When a robot has lost its encoder data, a technician brings each of its six joints to zero by eye, closely enough to tell which turn the motor is on. Each joint needs a mark on both of its halves, and the two must line up.

- Surfaces: two flat, on the base and on the wrist fork's leg; the others cylinders of 96 to 346 mm diameter, painted or blackened, with the mark's length along the axis.
- The narrowest land is 19 mm long in that direction.
- Reading error: at most 1° on the 96 mm cylinder, which is 0.8 mm.
- Coolant mist and wiping; no load.
- The same piece should serve all twelve places, 18,000 a year.

One small flat plate can serve every place if it is narrow enough to sit on the tightest curve. At 6 mm wide it stands off a 96 mm cylinder by only 0.1 mm at its edges, which adhesive fills. The length is 14 mm, inside the 19 mm land.

The line runs along the plate, 13 mm long, so two plates set end to end show any offset at once. It is 0.15 mm wide, or 0.2° on the smallest cylinder, far finer than the 1° asked. At 0.3 mm deep it survives wiping where a printed line would wear off.

I take 1 mm sheet of aluminium 5052, which stands coolant without paint. The laser engraves the line and cuts the outline in one setting, so the line sits true in the plate. Corners of 1 mm and tumbling leave nothing to catch a cloth. No screw holes: with no load, bonding is enough.

CAD program (FreeCAD, mm):

```python
"""Zero mark."""

import FreeCAD as App
import Part
from FreeCAD import Vector

TICK = (0.15, 0.3)  # width and depth of an engraved line

u0, u1, v0, v1 = -7, 7, -3, 3
radius = 1
thickness = 1
length = 13

part = Part.makeBox(u1 - u0, v1 - v0, thickness, Vector(u0, v0, 0))
corners = [e for e in part.Edges if e.BoundBox.XLength < 1e-4 and e.BoundBox.YLength < 1e-4]
part = part.makeFillet(radius, corners)

tick = Part.makeBox(length, TICK[0], TICK[1], Vector(-length / 2, -TICK[0] / 2, thickness - TICK[1]))

result = part.cut(tick)
Part.show(result)
```
